Close the electronics bay of a small quadcopter and carry its battery; 500 a year. Datum: the lower frame plate's top face is z = 0, x right, y toward the nose.

- Five M3 screws: (±33, 47), (±30, -43.5), (0, -107.5).
- Boards and leads below rise to z 7.4.
- XT60 plug, 8.1 × 15.7 mm, at (21, -29.2), z -1.5 to 14.5; hold it when the pack is unplugged. Each broad side has a sunk grip panel, 10 mm long and 0.5 mm deep, centred at y -27.85, z 2 to 6.
- Video transmitter, 24 × 31 × 5 mm, at (-13.7, 45.5); its switches at (-12.2, 38.1) must show, and a 4 mm capacitor at (-20.9, 40.5) stands 1.8 mm above it.
- SMA socket through the left side at y -29.3, z 4.5: 6.35 mm thread, 8 mm hexagon flange.
- Two 3 mm aerial tubes with 3.2 mm beads at (±12.5, -106).
- USB plug, 10.6 × 8.5 mm, from the right at y 2.5, z 4.5.
- Battery strap, 20 × 1.2 mm, at y -51.4.
- Camera lead, 3.5 mm wide, from the front at x -8.

The 250 g payload presses down with 7.5 N at full throttle. Expect crashes and damp; radio must pass through.

It has to survive crashes and let radio through, so I use HDPE. At 500 a year I rout it from 10 mm sheet and need no mould. Hollowing it 7.5 mm deep clears the leads at 7.4 mm and leaves a 2.5 mm roof under the battery.

The plug passes through an opening 0.2 mm larger all round. Beside it the wall is 4 mm thick, enough for two tapped M3 holes whose set screws reach into the plug's side. The transmitter lies between the wall, a rib and two posts with pilot holes, under two windows, for its switches and its capacitor.

The SMA pocket's roof bears on a flat of the flange, so the socket cannot turn while its nut is tightened. The tube holes are 2.9 mm: a bead snaps through and cannot slip back. Two slots lead the strap under the roof. On the right the outline is notched, with a 12.5 mm opening for the USB plug. Screw heads sink 1.5 mm.

The part in build123d (millimetres):

```python
"""Top plate. Its underside is z = 0.

TOP_Z, ROOF_Z, USB_DOOR_Z, TUBE_Z, PLUG_Z, VTX_Z, SMA_POCKET_Z and the heights in SMA_AT and SET_SCREWS
count from the underside of the lower frame plate, which lies PLATE_T further down.
"""

from build123d import *

def mirrored(corners):
    """The same corners on the other side, in the order in which an outline meets them there."""
    return [(-x, *rest) for x, *rest in reversed(corners)]


PLATE_T, EDGE_R = 12, 1  # thickness of the lower frame plate; radius of this part's upper edge
WAIST_X = 30.5
BULGE_X = -45
TAIL_Y = -112.5
M3_CLEAR = 3.4
HEAD_BORE = 6
COVER_SINK = 1.5
FC_AT = (2, 2.5)
PILOT_D = 2.3
COVER_SCREWS = [(-33, 47), (33, 47), (0, -107.5), (-30, -43.5), (30, -43.5)]
COVER_T, ROOF_T = 10, 2.5  # thicknesses
COVER_SIDE_X = 29.3
TOP_Z = PLATE_T + COVER_T
ROOF_Z = TOP_Z - ROOF_T
COVER_FRONT = [(25.5, 81, 3), (38, 54.5, 8), (38, 43.5, 5), (WAIST_X + 0.2, 39.5, 3.5)]
COVER_REAR = [(COVER_SIDE_X, -37, 3.2), (35.3, -40, 4), (35.3, -46.3, 4), (25.8, -53, 6), (25.8, -79, 20), (19.8, TAIL_Y, 8)]
USB_NOTCH = [(WAIST_X + 0.2, 26, 8), (23, 12.5, 6), (23, -5, 8), (COVER_SIDE_X, -15, 8)]
COVER_BULGE = [(-COVER_SIDE_X, -22, 3.2), (BULGE_X, -18.8, 9), (BULGE_X, 8, 7), (-WAIST_X - 0.2, 18.5, 6)]
COVER_EDGE = COVER_FRONT + USB_NOTCH + COVER_REAR + mirrored(COVER_REAR) + COVER_BULGE + mirrored(COVER_FRONT)
COVER_BAY = [(25, 76.5, 2.2), (27, 58, 6), (27, 28, 6), (20.7, 16, 6), (20.7, -17.5, 2.2), (13.5, -17.5, 2), (13.5, -40.5, 2), (22.5, -40.5, 2.2),
             (22.5, -80, 10), (19.3, -101.5, 4), (-19.3, -101.5, 4), (-22.5, -80, 10), (-22.5, -44, 4), (-25, -38, 4), (-25, -17.5, 3),
             (-41, -15, 5), (-41, 5.5, 5), (-25.9, 16.8, 6), (-25.9, 60, 6), (-25, 76.5, 2.2)]
TIE_SLOT_X, TIE_SLOT_Y, TIE_SLOT = (18.3, 23.2), 68.3, (12, 2.6)
MIDDLE_SLOT_AT, MIDDLE_SLOT = (-3.7, 37), (34, 3.8)
WINDOWS = [((-21.9, 43.5), 6.8, 11, 1.1), ((-12.2, 38.1), 7.6, 6.3, 1.6)]  # centre, width, length, corner
COVER_HOLES = [((-18.5, 3), 2.5), ((11.1, 3), 2.5), ((16.7, -3.3), 6)]
HOOK_VENT = [(-16.6, -12.6, 0), (-22.9, -6.4, 2.4), (-20, -22.5, 8), (-16, -29, 0)]
HOOK_VENT_W, SIDE_VENT_AT, SIDE_VENT = 3, (11, -14), (9, 3)
STRAP_SLOT_X, STRAP_SLOT_Y, STRAP_SLOT = (-21, 17.8), -58.8, (36, 2.2)
USB_DOOR_AT, USB_DOOR, USB_DOOR_Z = (23, FC_AT[1]), (10, 12.5), 20.8  # passes the largest USB Micro-B overmould, 10.6 x 8.5
LEAD_DOOR_AT, LEAD_DOOR = (-8, 79), (6, 12)  # way for the camera's lead
TUBE_AT = (12.5, -106)
TUBE_HOLE = 2.9
TUBE_Z = 17
AERIAL_WAY = (14, 4.6)
PLUG_AT = (21, -29.2)
PLUG = (8.1, 15.7)
PLUG_PLAY = 0.2
PLUG_PANEL_Y = 1.35
PLUG_PANEL_Z = (3.5, 7.5)
PLUG_Z = 10.5
PLUG_LEAD_IN = 0.8
SET_SCREW_PITCH = 5.5
SET_SCREWS = [(PLUG_AT[1] + PLUG_PANEL_Y + side * SET_SCREW_PITCH / 2, PLUG_Z + PLUG_PANEL_Z[0] + 1.5) for side in (1, -1)]  # y, z
SMA_AT = (-26, -29.3, 16.5)
SMA_AF = 8
SMA_HOLE = 6.4
SMA_POCKET, SMA_WAY, SMA_POCKET_Z = (14, 4.8), (15, 6.5), SMA_AT[2] + SMA_AF / 2  # the pocket's roof lies on a flat of the flange
VTX_AT, VTX, VTX_PLAY = (-13.7, 45.5), (24, 31, 5), 0.2
VTX_Z = ROOF_Z - VTX[2]
VTX_POST = (8, 5.6)
VTX_RIB = (3, 20)
VTX_PILOT = 6
VTX_SCREWS = [(-12, VTX_AT[1] + side * ((VTX[1] + VTX_POST[1]) / 2 + VTX_PLAY)) for side in (1, -1)]


def rounded(corners):
    """A face through corners (x, y, radius)."""
    with BuildSketch(mode=Mode.PRIVATE) as outline:
        with BuildLine():
            Polyline([c[:2] for c in corners], close=True)
        make_face()
        for x, y, radius in corners:
            if radius:
                fillet(outline.vertices().sort_by_distance((x, y, 0))[0], radius)
    face = outline.face()
    return face if face.normal_at().Z > 0 else -face


def slot(start, end, width):
    start, end = Vector(start), Vector(end)
    with BuildSketch(mode=Mode.PRIVATE) as shape:
        SlotCenterPoint((start + end) / 2, end, width)
    return shape.face()


def band(corners, width, kind=Kind.ARC):
    """A strip of even width with round ends, along corners (x, y, radius)."""
    path = Wire.make_polygon([c[:2] for c in corners], close=False)
    for x, y, radius in corners:
        if radius:
            path = path.fillet_2d(radius, [path.vertices().sort_by_distance((x, y, 0))[0]])
    face = Face(path.offset_2d(width / 2, kind))
    return face if face.normal_at().Z > 0 else -face


def oblong(at, width, length, corner=0.0):
    return rounded([(at[0] + i * width / 2, at[1] + j * length / 2, corner) for i, j in ((-1, -1), (1, -1), (1, 1), (-1, 1))])


def lengthwise(at, size):
    """A round-ended slot along y: (length, width)."""
    reach = (size[0] - size[1]) / 2
    return slot((at[0], at[1] - reach), (at[0], at[1] + reach), size[1])


def plug_outline(grow, corner, at=(0, 0)):
    """An XT60's section: square at the plus end, bevelled at the minus end."""
    w, l, bevel = PLUG[0] / 2 + grow, PLUG[1] / 2 + grow, 2.7 + 0.6 * grow
    corners = [(w, l), (-w, l), (-w, bevel - l), (bevel - w, -l), (w - bevel, -l), (w, bevel - l)]
    return rounded([(at[0] + x, at[1] + y, corner) for x, y in corners])


def plug_opening():
    return plug_outline(PLUG_PLAY, 1.05, PLUG_AT)


def under_the_roof():
    """The cover's bay, less the posts and the rib that locate the video transmitter."""
    with BuildSketch(mode=Mode.PRIVATE) as bay:
        add(rounded(COVER_BAY))
        add([oblong(at, *VTX_POST, 1.5) for at in VTX_SCREWS], mode=Mode.SUBTRACT)
        add(oblong((VTX_AT[0] + (VTX[0] + VTX_RIB[0]) / 2 + VTX_PLAY, VTX_AT[1]), *VTX_RIB, 1), mode=Mode.SUBTRACT)
    return bay.face()


def cover_openings():
    """What is cut through the cover's roof."""
    return ([lengthwise((side * x, TIE_SLOT_Y), TIE_SLOT) for x in TIE_SLOT_X for side in (-1, 1)]
            + [lengthwise((x, STRAP_SLOT_Y), STRAP_SLOT) for x in STRAP_SLOT_X]
            + [lengthwise(MIDDLE_SLOT_AT, MIDDLE_SLOT), lengthwise(SIDE_VENT_AT, SIDE_VENT), band(HOOK_VENT, HOOK_VENT_W)]
            + [oblong(*window) for window in WINDOWS])


def usb_door():
    return oblong(USB_DOOR_AT, *USB_DOOR, 2.2)


def lead_door():
    return oblong(LEAD_DOOR_AT, *LEAD_DOOR, 2.2)


def aerial_ways():
    return [lengthwise((side * TUBE_AT[0], TUBE_AT[1] + (AERIAL_WAY[0] - AERIAL_WAY[1]) / 2), AERIAL_WAY) for side in (-1, 1)]


def sma_pockets():
    """For the flange, and for its way to the hole."""
    return [lengthwise((SMA_AT[0] + SMA_POCKET[1] / 2, SMA_AT[1]), SMA_POCKET), oblong((SMA_AT[0] + SMA_WAY[0] / 2, SMA_AT[1]), *SMA_WAY, 2.2)]


def cut(faces, low, high):
    """Takes the faces out of the part that is being built, between two heights."""
    extrude([Pos(0, 0, low) * face for face in faces], high - low, dir=(0, 0, 1), mode=Mode.SUBTRACT)


def cross_hole(y, z, diameter, start, end):
    """Takes a hole along x out of the part that is being built."""
    extrude(Plane.YZ.offset(start) * Pos(y, z) * Face(Wire.make_circle(diameter / 2)), end - start, dir=(1, 0, 0), mode=Mode.SUBTRACT)


def discs(points, diameter):
    return [Pos(at) * Face(Wire.make_circle(diameter / 2)) for at in points]


roof = COVER_T - ROOF_T
with BuildPart() as cover:
    extrude(rounded(COVER_EDGE), COVER_T)
    fillet(cover.edges().group_by(Axis.Z)[-1], EDGE_R)
    cut([plug_opening()], 0, COVER_T)
    chamfer(cover.faces().sort_by(Axis.Z)[0].inner_wires()[0].edges(), PLUG_LEAD_IN)
    cut([rounded(COVER_BAY)], 0, VTX_Z - PLATE_T)
    cut([under_the_roof(), lead_door()], 0, roof)
    cut([usb_door()], 0, USB_DOOR_Z - PLATE_T)
    cut(aerial_ways(), 0, TUBE_Z - PLATE_T)
    cut(sma_pockets(), 0, SMA_POCKET_Z - PLATE_T)
    cut(discs(VTX_SCREWS, PILOT_D), 0, VTX_Z + VTX_PILOT - PLATE_T)
    cross_hole(SMA_AT[1], SMA_AT[2] - PLATE_T, SMA_HOLE, -COVER_SIDE_X, SMA_AT[0])
    for y, z in SET_SCREWS:
        cross_hole(y, z - PLATE_T, 3, PLUG_AT[0], COVER_SIDE_X)  # M3
    cut(cover_openings(), roof, COVER_T)
    for at, diameter in COVER_HOLES:
        cut(discs([at], diameter), roof, COVER_T)
    cut(discs(COVER_SCREWS, M3_CLEAR) + discs([TUBE_AT, *mirrored([TUBE_AT])], TUBE_HOLE), 0, COVER_T)
    cut(discs(COVER_SCREWS, HEAD_BORE), COVER_T - COVER_SINK, COVER_T)

result = cover.part
```
